This part joins both hip drives of a walking exoskeleton to its back, and lets the hip width be set. The datum is its middle, on the face toward the back plate; y runs sideways, z up.

- In front is a flat 3 mm back plate, 244 mm wide, with countersunk M3 holes at y ±56, z ±13.
- Beyond the plate stand two rails with M5 threads at y ±107, z ±13. Their screws come from behind, through this part.
- Behind, one arm per side slides sideways by 20 mm each way. It is 16 mm thick and 39.92 mm high, centred on z = 0. Two M6 screws clamp it, at y 56 and 92 (mirrored for the other arm), z = 0.

No screw head may block an arm. Each arm brings up to 82 N m about the y axis, either way. Indoor use with sweat. We build 25 a year.

The arms must slide without tilting and then clamp hard, so the part is a channel: 40 mm high and 8 mm deep, with 6 mm lips. That leaves the arms 0.08 mm of play.

Each arm's torque is held by two M6 screws on the middle line, 20 mm from the arm's edge: 82 / 0.02 = 4.1 kN, or about 2 kN per screw. The web is 12 mm thick, which gives those threads two diameters of length.

The M5 heads sink 5.5 mm into the channel's floor, so the arms pass over them. Between the screws the web needs no such depth. Three pockets from the front leave 3 mm there and save about 120 g; 16 mm lands remain round the inner threads.

I mill it from 7075, channel and holes from one side and pockets from the other. At 25 a year an extrusion die wouldn't pay. It is anodised against sweat.

The part in CadQuery (millimetres):

```python
"""Pelvis beam. A channel across the back, in which the two pelvis arms slide to set the hip width.
The brief's datum lies at (-151, 0, 56) here; x runs forward, toward the back plate."""

import cadquery as cq

CLEAR = {2: 2.4, 2.5: 2.9, 3: 3.4, 4: 4.5, 5: 5.5, 6: 6.6}
BACK_X = -151
BACK_W = 122
BEAM_T = 12
ARM_Z = 56
ARM_H = 40
WIDTH_SCREWS = (56, 92)
SPINE_Y = 107

floor = BACK_X - BEAM_T
back = cq.Workplane("YZ", origin=(BACK_X, 0, ARM_Z))
channel = cq.Workplane("YZ", origin=(floor, 0, ARM_Z))
# Holes are drilled forward from the channel floor
drill = cq.Plane(origin=(floor, 0, ARM_Z), xDir=(0, 1, 0), normal=(-1, 0, 0))

beam = back.rect(2 * BACK_W, ARM_H + 12).extrude(-(BEAM_T + 8)).edges("|X").fillet(3)
beam = beam.cut(channel.rect(260, ARM_H).extrude(-8))

for y0, y1 in ((-84, -64), (-48, 48), (64, 84)):
    pocket = (
        back.center((y0 + y1) / 2, 0)
        .rect(y1 - y0, 36)
        .extrude(-(BEAM_T - 3))
        .edges("|X")
        .fillet(7)
    )
    beam = beam.cut(pocket)

beam = (
    beam
    # beam screws
    .copyWorkplane(cq.Workplane(drill))
    .rarray(2 * WIDTH_SCREWS[0], 26, 2, 2)
    .hole(3)
    # spine bolts
    .copyWorkplane(cq.Workplane(drill))
    .rarray(2 * SPINE_Y, 26, 2, 2)
    .cboreHole(CLEAR[5], 9.5, 5.5)
    # width screws
    .copyWorkplane(cq.Workplane(drill))
    .pushPoints([(s * y, 0) for y in WIDTH_SCREWS for s in (-1, 1)])
    .hole(6)
)

result = beam
```
